- Locks a drone's folding arm straight. Turned by a gloved hand, no tools; dust and spray about.
- Datum: the fold's face, x outward along the arm.
- It closes over two half shells that together form a cone, 43.2 mm across at x = 26 and 40 mm at x = 52. To free the fold it must clear x = 52.
- Beyond them is an external thread, 39 mm over the crests, 35.4 at the root, pitch 6, crests 1.8 wide, flanks 30°, from x = 65.5 to 98.5.
- An O-ring at x = 58 to 61 stands up to 40.5 mm across and is to brake the sleeve.
- The hinge fills the space up to x = 20. A hose passes 42 mm below the axis.
- At x = 26 the arm carries 39 N m of bending, shared with the hinge bolt.
- 12,000 a year.

The sleeve has to squeeze two half shells into one stiff tube, by hand. A cone does that: inside, it follows the shells from 43.2 to 40 mm over 26 mm with only 0.04 mm to spare, so a short pull on the thread closes the joint.

At 6 mm pitch, 28 mm of travel takes 4.7 turns and clears the shells. The internal thread is a single ridge of 0.9 turn. Because it never overlaps itself, two plain cores meeting along it can form it in the mould, with no unscrewing tool. PA6-GF30 carries the bending and is cheap at this volume.

The bore over the O-ring is about 39.9 mm, which squeezes the ring 0.3 mm and resists shaking loose.

The sleeve is 59 mm long and tapers from 49 to 46 mm outside. That leaves 2.9 mm of wall at the mouth, 6 mm from the hinge. Eighteen ribs, 1 mm proud and 40 mm long, give a glove some grip.

CAD program (build123d, mm):

```python
"""Lock sleeve. About z, from its mouth. Its cone closes over both half shells. Its thread is just under one turn, so that two plain cores form it."""

from math import ceil, radians, tan
from build123d import *

DRAFT = 0.6
PLAY = 0.3
TONGUE_L = 52
TONGUE_D = 40
CONE_X = 25
CONE = 3.5
LOCK_D = 39
LOCK_PITCH = 6
LOCK_FROM = 65.5
LOCK_MINOR = 35.9
LOCK_CREST = 1.8
LOCK_FLANK = 30
LOCK_LASH = 0.55
SLEEVE_FROM, SLEEVE_TO, SLEEVE_D, SLEEVE_END_D, SLEEVE_RIBS, SLEEVE_TURNS = 26, 85, 49, 46, 18, 0.9
SLEEVE_THREAD = LOCK_FROM + (LOCK_PITCH + LOCK_LASH) / 2 - SLEEVE_FROM
UP = (Align.CENTER, Align.CENTER, Align.MIN)


def slope(length, angle):
    return length * tan(radians(angle))


def turned(profile, axis=Axis.Z):
    """A solid of revolution from (radius, height) corners; about X, from (length, radius) corners."""
    with BuildPart() as part:
        with BuildSketch(Plane.XZ):
            with BuildLine():
                Polyline(*profile, close=True)
            make_face()
        revolve(axis=axis)
    return part.part


def helical(profile, pitch, turns):
    """(radius, height) corners, swept up a right-handed helix about Z."""
    with BuildPart() as part:
        with BuildLine() as path:
            for turn in range(ceil(turns)):
                Helix(pitch, pitch * min(turns - turn, 1), profile[0][0], center=(0, 0, profile[0][1] + turn * pitch))
        with BuildSketch(Plane.XZ):
            with BuildLine():
                Polyline(*profile, close=True)
            make_face()
        sweep(path=path.line, is_frenet=True)
    return part.part


def thread_ridge(root_d, crest_d, crest, start, pitch, turns):
    """The ridge of a moulded thread, outside or inside, with its foot in the wall."""
    foot = root_d / 2 + (0.3 if root_d > crest_d else -0.3)
    half = crest / 2 + slope(abs(crest_d / 2 - foot), LOCK_FLANK)
    return helical([(foot, start - half), (crest_d / 2, start - crest / 2), (crest_d / 2, start + crest / 2), (foot, start + half)], pitch, turns)


def cone_radius(x):
    """The outside of the two half shells that the sleeve draws together."""
    return TONGUE_D / 2 + slope(TONGUE_L - max(x, CONE_X), CONE) + slope(max(CONE_X - x, 0), DRAFT)


length, cone, waist = SLEEVE_TO - SLEEVE_FROM, TONGUE_L - SLEEVE_FROM, SLEEVE_THREAD + SLEEVE_TURNS * LOCK_PITCH / 2
mouth, throat, r = cone_radius(SLEEVE_FROM) + 0.02, TONGUE_D / 2 + 0.02, (LOCK_D + PLAY) / 2
with BuildPart() as part:
    Cone(SLEEVE_D / 2, SLEEVE_END_D / 2, length, align=UP)
    with BuildSketch():
        with PolarLocations(SLEEVE_D / 2 - 1.2, SLEEVE_RIBS):
            Rectangle(4.4, 3.6)
    extrude(amount=length - 19, taper=1.5)
    add(turned([(0, 0), (mouth, 0), (throat, cone), (r + 0.2, waist - 5), (r, waist), (r + 0.2, waist + 5), (r + 0.35, length), (0, length)]),
        rotation=(0, 0, -180 * (1 - SLEEVE_TURNS)), mode=Mode.SUBTRACT)
    add(thread_ridge(2 * r, LOCK_MINOR, LOCK_CREST, SLEEVE_THREAD, LOCK_PITCH, SLEEVE_TURNS))

result = part.part
```
